Three handles drive the feed shaft of a pillar drill through this hub, and the depth ring rides on it. Take the shaft's shoulder as zero, plus outward.

- Shaft: 15.97 mm from 0 to 18.2, with a 4 mm cross hole at 13.2 for a spring pin 26 mm long. Inward of zero it is 29.95 mm.
- Depth ring: from -24 to 0. It turns on us in its 40 mm bore, which is 16.8 mm deep from the outer end. An M8 stud at -6.3 clamps it.
- Handles: 120 degrees apart, leaning outward 22 degrees, their axes meeting ours at 3.2. Each has 10 mm of M10 thread under an 11.6 mm collar, whose 118 degree cone seats 25 mm from that meeting point. One handle stands square to the pin.

One hand puts in 13.7 N m. The hub must come off for service with a punch. Sweaty hands and oil. Make 5,000 a year.

Everything but the handles' holes and the pin's is round about one axis, so the hub is turned in one piece. Free-cutting steel suits the drilling and tapping, and plating protects it from hands.

- **Drum:** 39.95 mm across and 16.5 mm long, for the depth ring. Its 31 mm bore clears the shaft and leaves a 4.5 mm wall. Under the stud a track is sunk to 39.4 mm, so bruises there cannot jam the ring.
- **Shaft bore:** 16 mm, blind at 18.5 mm, which leaves the outer end closed. It slips on, and the pin does the holding.
- **Pin hole:** it runs right through, so a punch can drive the pin out. Square to one handle, it lies 30 degrees from the nearest threaded holes, the most that three handles allow. The pin presses with at most 13.7 / 0.016 = 860 N on 5 x 4 mm each side, or 43 MPa.
- **Handle holes:** 118 degree seats, 12 mm across. The drilled ends, flat as drawn, stop about 1 mm short of the bore. A pointed drill run as deep would leave only 0.4 mm, so a flat-ended one finishes them.

The model, in OpenSCAD:

```openscad
// Feed hub. z = 0 is the face from which the drum springs, 0.2 outward of the shaft's shoulder; plus is outward.
// HUB_X, RING_KNOB_X, HUB_PIN_X and HANDLE_APEX count from the drill's middle, where that shoulder is at 66.3.

$fn = 96;

RUN = 0.05;
FEED_END_D = 16;
HUB_PIN_D = 4;
RING_KNOB_X = 60;
HUB_X = 66.5;
HUB_L = 21;
HUB_D = 55;
HUB_END_D = 45;
HUB_BORE_L = 18.5;
HUB_PIN_X = 79.5;
// the depth ring rides on the hub's drum, and its stud in a sunk track
DRUM_D = 40;
DRUM_L = 16.5;
DRUM_BORE = 31;
DRUM_TRACK_D = 39.4;
DRUM_TRACK_W = 8;
HANDLE_D = 9;
HANDLE_APEX = 69.5;
HANDLE_RAKE = 22;
HANDLE_SEAT = 25;
HANDLE_SEAT_D = 12;
SEAT_CONE = 118;
HANDLE_THREAD = 10;

// The arc that rounds an outer corner, between the directions in which its two sides face.
function rounded(corner, r, from, to, steps = 16) =
    let (mid = (from + to) / 2,
         centre = corner - r / cos((to - from) / 2) * [cos(mid), sin(mid)])
    [for (i = [0:steps])
        let (a = from + (to - from) * i / steps)
        centre + r * [cos(a), sin(a)]];

// The points of a square groove, here the stud's track, from z upward.
function clip_groove(r, floor, z, width) =
    [[r, z], [floor, z], [floor, z + width], [r, z + width]];

// How far the cone on which a handle seats has risen at this diameter.
function seat_rise(d) = (d - HANDLE_D) / 2 / tan(SEAT_CONE / 2);

module hub_blank() {
    bore = FEED_END_D / 2;
    drum = (DRUM_D - RUN) / 2;
    track = clip_groove(drum, DRUM_TRACK_D / 2, RING_KNOB_X - HUB_X - DRUM_TRACK_W / 2, DRUM_TRACK_W);
    lean = atan2((HUB_D - HUB_END_D) / 2, HUB_L - 4);
    rotate_extrude()
        polygon([
            [bore + 0.5, 0],
            [DRUM_BORE / 2, 0],
            [DRUM_BORE / 2, -DRUM_L],
            [drum - 0.5, -DRUM_L],
            [drum, 0.5 - DRUM_L],
            each track,
            [drum, 0],
            [HUB_D / 2 - 0.5, 0],
            [HUB_D / 2, 0.5],
            each rounded([HUB_D / 2, 4], 1, 0, lean),
            each rounded([HUB_END_D / 2, HUB_L], 1.5, lean, 90),
            [0, HUB_L],
            [0, HUB_BORE_L],
            [bore, HUB_BORE_L],
            [bore, 0.5]
        ]);
}

// A handle's hole, along z from the apex of the spokes.
module handle_hole() {
    core = 8.5;
    thread = 10;
    rotate_extrude()
        polygon([
            [0, HANDLE_SEAT - HANDLE_THREAD - 3.4],
            [core / 2, HANDLE_SEAT - HANDLE_THREAD - 3.4],
            [core / 2, HANDLE_SEAT - HANDLE_THREAD - 1],
            [thread / 2, HANDLE_SEAT - HANDLE_THREAD - 1],
            [thread / 2, HANDLE_SEAT + seat_rise(thread)],
            [HANDLE_SEAT_D / 2, HANDLE_SEAT + seat_rise(HANDLE_SEAT_D)],
            [HANDLE_SEAT_D / 2, HUB_D],
            [0, HUB_D]
        ]);
}

difference() {
    hub_blank();

    // M10 under a cone seat
    for (turn = [0, 120, 240])
        translate([0, 0, HANDLE_APEX - HUB_X])
            rotate([0, 90 - HANDLE_RAKE, turn])
                handle_hole();

    // right through, so that a punch drives the pin out
    translate([0, 0, HUB_PIN_X - HUB_X])
        rotate([90, 0, 0])
            cylinder(d = HUB_PIN_D, h = 2 * HUB_D, center = true);
}
```
